This part closes a motor and carries the reducer in a robot's track drive. Datum: the motor housing's end face, positive toward the reducer.

- Housing: bore 160.05 mm, outside 245 mm, eight M12 threads on a 220 mm circle.
- Stator core: 160 mm in diameter, ending at -25. It must be kept from creeping out if its bond fails. Its windings, 104 to 150 mm in diameter, reach -7.
- Rotor bearing: 52 mm outside, 15 mm wide, from -4 to 11. Its outer ring slides, pushed inward with 200 N by a wave washer, 42 to 51 mm in diameter and 2 mm high as fitted.
- Reducer: spigot 190 mm in diameter and 4.5 mm long, flange 245 mm, held by the same M12 screws. The rotor's 24 mm shaft passes through into it.
- Reducer load: 1,200 N·m peak, with 7 kN radially at the datum.
- The motor runs hot.
- 48 a year.

Three things must share one axis here: stator bore, rotor bearing and reducer. So this is one turned piece, in 6061-T6, which also leads heat away.

The thickness adds up from the bearing. Its seat, 52.02 mm in bore, is 17 mm deep for ring and wave washer, and ends at +13. A 4 mm lip with a 42 mm hole backs the washer. The reducer's recess is another 5 mm deep, which brings the flange to 22 mm.

Toward the motor, a 159.88 mm spigot centres the part in the housing. It continues as a skirt, just under 3 mm thick, that stops 0.2 mm short of the stator core. The core can creep no further, yet the screws never squeeze it. Inside the skirt the face lies at -4, 3 mm clear of the windings.

Eight 13.5 mm holes pass the M12 screws. By friction each must hold 1,200 / (8 x 0.11) = 1.4 kN from the torque and 0.9 kN from the radial load, which is little for an M12.

CAD program (CadQuery, mm):

```python
"""Motor flange."""

import math
import cadquery as cq

HOUSING_D, DRIVE_PCD, DRIVE_BOLTS, DRIVE_PHASE = 245, 220, 8, 22.5
STATOR_D = 160
STATOR_AT = -85
STACK = 60
STACK_SHOULDER_D, STACK_FLOAT = 154, 0.2  # the stack lies between the housing's shoulder and a skirt of the motor flange
MOTOR_FLANGE_T, SPIGOT_D, SPIGOT_H = 22, 190, 5
FLANGE_BEARING_AT = -4
WAVE_WASHER = (42, 51, 0.5)
WAVE_FITTED = 2
BEARINGS = {6202: (15, 35, 11), 6205: (25, 52, 15), 6206: (30, 62, 16), 6207: (35, 72, 17)}  # ISO 15: bore, outside, width
SPIGOT_PLAY = 0.12
SLIP = 0.02  # play of the ring that stands still, so that it floats and no pressing force goes through the balls
CLEAR = {3: 3.4, 4: 4.5, 5: 5.5, 6: 6.6, 8: 9, 10: 11, 12: 13.5, 16: 17.5, 20: 22}  # ISO 273


def polar(radius, angle, centre=(0, 0)):
    return centre[0] + radius * math.cos(math.radians(angle)), centre[1] + radius * math.sin(math.radians(angle))


def circle_of(pcd, count, phase=0, centre=(0, 0)):
    return [polar(pcd / 2, phase + k * 360 / count, centre) for k in range(count)]


def half_section(*profile):
    """Half the section of a turned piece, from corners (diameter, z) or (diameter, z, chamfer)."""
    points, outline = [cq.Vector(c[0] / 2, c[1]) for c in profile], []
    for k, (corner, p) in enumerate(zip(profile, points)):
        beside = points[k - 1], points[(k + 1) % len(points)]
        outline += [p + (q - p).normalized() * corner[2] for q in beside] if len(corner) > 2 else [p]
    return cq.Workplane("XZ").polyline([(p.x, p.y) for p in outline]).close()


DRIVE_BOLTS_AT = circle_of(DRIVE_PCD, DRIVE_BOLTS, DRIVE_PHASE)

(_, outside, width), recess, spigot = BEARINGS[6205], MOTOR_FLANGE_T - SPIGOT_H, STATOR_D - SPIGOT_PLAY
shoulder, skirt = FLANGE_BEARING_AT + width + WAVE_FITTED, STATOR_AT + STACK + STACK_FLOAT
plate = (  # 190 H8 for the reducer
    half_section((outside + SLIP, FLANGE_BEARING_AT, 0.5), (STACK_SHOULDER_D, FLANGE_BEARING_AT), (STACK_SHOULDER_D, skirt), (spigot, skirt, 0.5), (spigot, 0), (HOUSING_D, 0, 1),
                 (HOUSING_D, MOTOR_FLANGE_T, 1), (SPIGOT_D + 0.05, MOTOR_FLANGE_T, 0.5), (SPIGOT_D + 0.05, recess), (WAVE_WASHER[0], recess), (WAVE_WASHER[0], shoulder), (outside + SLIP, shoulder))
    .revolve(360, (0, 0, 0), (0, 1, 0))
    .faces(">Z").workplane(origin=(0, 0, 0))
    .pushPoints(DRIVE_BOLTS_AT)
    .hole(CLEAR[12])
)

result = plate
```
